- 1,600 a year: one guards each end of four small underwater thrusters.
- Must keep out a 10 mm rod, yet leave at least 60% of the ring between hub and bore open to the water.
- Datum: the thruster's end face is z = 0; z points outward.
- End face: a flat ring, 46 mm inside and 54 outside. Three bosses, 5.6 mm wide and flush with it, reach from it into the bore; 2.2 mm tapping screws enter them on a 41 mm circle, equally spaced.
- Hub: 16 mm across, ends at z = 0. At one end of the thruster a turning collar, 8.6 mm across over its set screw, stands out to z = 6. The same part must suit both ends.
- Height limit: z = 30.
- Load: the vehicle may be lifted by it, 48 N along z.
- Sea water, sunlight, knocks against walls.

At 1,600 a year a mould pays, provided it opens straight. The halves part at the top of the neck, z = 6, and a core rises into the hollow cone. Polycarbonate takes the knocks.

Nine spokes, 1.5 mm wide and 4.5 deep, run from the cone to the rim; over their last 3 mm they slope down to a depth of 2.4. A ring midway splits the openings into gaps of about 7 mm inside it and 6 mm outside, so a 10 mm rod stays out. About two thirds of the ring remains open.

With 48 N on the cone, each spoke takes 5.3 N over 15 mm and, held at both ends, sees 40 N mm at each. That is about 9 MPa at the cone and, where the spoke is only 2.4 deep, about 30 MPa at the rim: half of polycarbonate's yield of some 60 MPa.

The cone smooths the flow over the hub. Its inside, nearly 12 mm across at the collar, clears the set screw by 1.5 mm, so the part fits either end.

The 6 mm neck stands on the end face and holds three bosses with 2.6 mm cored holes. Their screws pass down between the spokes.

The part in CadQuery (millimetres):

```python
"""Pod grille. Own z runs outward from the barrel's end; the mould parts at the top of the neck."""

import math
import cadquery as cq

DRAFT = 0.7
POD_SCREW_R, POD_BOSS_D = 20.5, 5.6
NECK_R, NECK_H, GRILLE_R, GRILLE_H, GRILLE_SPOKES = 24.3, 6, 25, 10.5, 9
GRILLE_CONE = [(NECK_H, 7.8), (11, 7.5), (16, 6.5), (20.5, 4), (23.5, 0)]  # height above the barrel's end, radius
LENGTHWISE = cq.Plane(origin=(0, 0, 0), xDir=(0, 0, 1), normal=(0, 1, 0))  # sketches of z and radius
AXIS = (0, 0, 0), (1, 0, 0)  # the part's own axis, in those sketches


def lean(length):
    """How far a moulded wall leans over that length."""
    return length * math.tan(math.radians(DRAFT))


def half_section(corners):
    """A profile to revolve, with straight lines through the corners."""
    return cq.Workplane(LENGTHWISE).polyline(corners).close()


def cored(d, depth):
    """Holes that a mould's pins leave: d at the mouth, narrower below."""
    return cq.Workplane("XY").polarArray(POD_SCREW_R, 60, 360, 3).circle(d / 2).extrude(depth, taper=DRAFT)


def screw_bosses(z, height, reach):
    """A pod's three bosses, each tied to the wall outside it; they narrow from z down over height."""
    r = POD_BOSS_D / 2
    boss = (
        cq.Workplane("XY")
        .moveTo(0, -r)
        .lineTo(reach, -r)
        .lineTo(reach, r)
        .lineTo(0, r)
        .threePointArc((-r, 0), (0, -r))
        .close()
        .extrude(height, taper=DRAFT)
        .rotate((0, 0, 0), (1, 0, 0), 180)
        .translate((0, 0, z))
        .val()
    )
    return cq.Workplane("XY").polarArray(POD_SCREW_R, 60, 360, 3).eachpoint(lambda loc: boss.moved(loc))


inner, rim = NECK_R - 1.8, NECK_H + 2.2
grille = half_section([
    (0, inner + lean(NECK_H)), (0, NECK_R - lean(NECK_H)), (NECK_H, NECK_R), (NECK_H, GRILLE_R),
    (NECK_H + 1.2, GRILLE_R - 0.05), (rim, GRILLE_R - 1),
    (rim, inner + 0.4), (NECK_H, inner + 0.3), (NECK_H, inner),
]).revolve(360, *AXIS)
guard_ring = half_section([
    (NECK_H, 14.9), (NECK_H, 16.6), (GRILLE_H - 0.5, 16.4), (GRILLE_H - 0.5, 15.1),
]).revolve(360, *AXIS)
spokes = (
    cq.Workplane("XY", origin=(0, 0, NECK_H))
    .polarArray(6 + (inner - 5) / 2, 0, 360, GRILLE_SPOKES)
    .rect(inner - 5, 1.5)
    .extrude(GRILLE_H - NECK_H, taper=2)
)
slope = half_section([
    (GRILLE_H, 20), (GRILLE_H, GRILLE_R), (rim, GRILLE_R), (rim, inner + 0.6),
]).revolve(360, *AXIS)
cone = (
    cq.Workplane(LENGTHWISE)
    .spline(GRILLE_CONE)
    .lineTo(2, 0)
    .lineTo(2, GRILLE_CONE[0][1] - 0.1)
    .close()
    .revolve(360, *AXIS)
)
collar_room = half_section([(21, 0), (17.5, 4), (12, 5.7), (2, 6), (2, 0)]).revolve(360, *AXIS)  # room for the collar

result = (
    grille.union(guard_ring)
    .union(spokes)
    .cut(slope)
    .union(cone)
    .cut(collar_room)
    .union(screw_bosses(NECK_H, NECK_H, 2.8))
    .cut(cored(2.6, NECK_H))
)
```
